The electronics of a floor scrubber, about 7 kg, hang on one panel that closes the rear. A fitter removes them together.

Datum: panel centre, u left, v up.
- Body: M6 threads at u ±218, v −190, −30, 190.
- Units with two M4 threads, one above the other (u, v; pitch): driver (−22, −15; 70), bus bar (67, −15; 48), converter (118, −15; 50), contactors (−76, −30, 16, 62 at −128; 56), relay and fuses (99, 134 at −128; 60), sockets (−184, −184), (−152, −184), (183, ±184), (−183, 184; 16).
- Battery socket (−60, −222), pitch 16 along u.
- Board: six standoffs, u −56, 28, 112, v 61, 159.
- M22 barrels: (−150, 146), (182, −100), (−181, −50), (−183, 84).
- Box walls 262 × 348 round (28, 0); cover screws M4 at u −72, 128, v ±195.
- A 45 mm drain hose at u −138 drops from v 90 to 10.

Wet outside. 200 a year.

One flat sheet does it: 456 × 424 mm of S235, 2 mm thick. The box walls are welded to it and stiffen it, then both are powder coated together. At this volume a laser program is the only tooling, and it places every hole in one pass.

Six screws along the edges hold the panel with all its units. Each unit is held by M4 screws from outside through 4.5 mm holes, so one can be changed without loosening the next. But 18 of these holes and the board's six lead into the box, and plain screws and open standoffs would let the wet in. So each of those 18 screws has a sealing washer under its head, of steel with rubber bonded to it. Past the 2 mm sheet and 1.5 mm of washer, an M4x10 screw still reaches 6.5 mm into its unit. The standoffs are of the blind kind, shut at the outer face, so the board's screws must be short enough not to meet the end of the thread.

The battery socket lies lower than the rest. Only there does the sheet reach down, by a tab 64 mm wide and 26 mm deep.

The drain hose gets an upright slot 52 mm wide and 132 mm high. Parked, the hose passes at its top; laid down, it drops to the foot, so that it can fall all the way. The slot lies outside the box walls, so a wet hose never meets the electronics.

CAD program (CadQuery, mm):

```python
"""Rear panel."""

import cadquery as cq

SIDES = (-1, 1)
DRAIN_Y = -138
DRAIN_SLOT, DRAIN_SLOT_VS = 52, (10, 90)
PANEL_HALF, PANEL_HEIGHT, PANEL_T = 228, 424, 2
PANEL_SCREWS = [(s * 218, v) for s in SIDES for v in (-190, -30, 190)]
BOX_Y = 28
BOX_SCREWS = [(BOX_Y + a * 100, b * 195) for a in SIDES for b in SIDES]
BOARD_AT = (BOX_Y, 110)
BOARD_HOLES = [(x, y) for x in (-84, 0, 84) for y in (-49, 49)]
CONTACTOR_US, CONTACTOR_V = {"main": -76, "blower": -30, "brush": 16, "drive": 62}, -128
SOCKETS, SOCKET = {"right": (-184, -184), "deck": (-152, -184), "left": (183, -184), "top": (183, 184), "blower": (-183, 184), "battery": (-60, -222)}, (28, 46, 64)
LOOMS = [name for name in SOCKETS if name != "battery"]
UNITS = {
    "Wheel driver": ([(-22, -15)], (150, 97, 31), 70), "Converter": ([(118, -15)], (74, 74, 32), 50), "Minus bar": ([(67, -15)], (22, 98, 30), 48),
    "Contactor": ([(CONTACTOR_US[name], CONTACTOR_V) for name in ("main", "blower", "brush")], (42, 76, 62), 56), "Drive contactor": ([(CONTACTOR_US["drive"], CONTACTOR_V)], (42, 76, 62), 56),
    "Fuse holder": ([(134, CONTACTOR_V)], (36, 84, 40), 60), "Safety relay": ([(99, CONTACTOR_V)], (23, 84, 60), 60),
    "Loom socket": ([SOCKETS[name] for name in LOOMS], SOCKET, 16), "Battery socket": ([SOCKETS["battery"]], SOCKET, 16),
}
CHARGE_SOCKET, REAR_SONAR, BREAKERS = (-150, 146), (182, -100), [(-181, -50), (-183, 84)]


def unit_screws(u, v, pitch):
    """A unit's two screws on the rear panel; the battery socket lies across."""
    if (u, v) == SOCKETS["battery"]:
        return [(u + s * pitch / 2, v) for s in SIDES]
    return [(u, v + s * pitch / 2) for s in SIDES]


DRAIN_WAY = (DRAIN_Y, sum(DRAIN_SLOT_VS) / 2)  # through the rear panel
UNIT_SCREWS = [screw for places, _, pitch in UNITS.values() for u, v in places for screw in unit_screws(u, v, pitch)]

u, v = SOCKETS["battery"]
battery_tab = (
    cq.Workplane("XY")
    .center(u, (v - 16) / 2)
    .rect(64, 16 - v)
    .extrude(-PANEL_T)
    .edges("|Z")
    .fillet(10)
)

result = (
    cq.Workplane("XY")
    .rect(2 * PANEL_HALF, PANEL_HEIGHT)
    .extrude(-PANEL_T)
    .edges("|Z")
    .fillet(10)
    .union(battery_tab)
    .pushPoints(PANEL_SCREWS)
    .hole(6.6)
    .pushPoints(UNIT_SCREWS + BOX_SCREWS)  # the 18 screws that lead into the box have sealing washers
    .hole(4.5)
    .pushPoints([(BOARD_AT[0] + x, BOARD_AT[1] + y) for x, y in BOARD_HOLES])  # for blind standoffs, shut at the outer face
    .hole(4.2)
    .pushPoints([CHARGE_SOCKET, REAR_SONAR, *BREAKERS])
    .hole(22.3)
    .pushPoints([DRAIN_WAY])
    .slot2D(DRAIN_SLOT_VS[1] - DRAIN_SLOT_VS[0] + DRAIN_SLOT, DRAIN_SLOT, 90)
    .cutBlind(-PANEL_T)
)
```
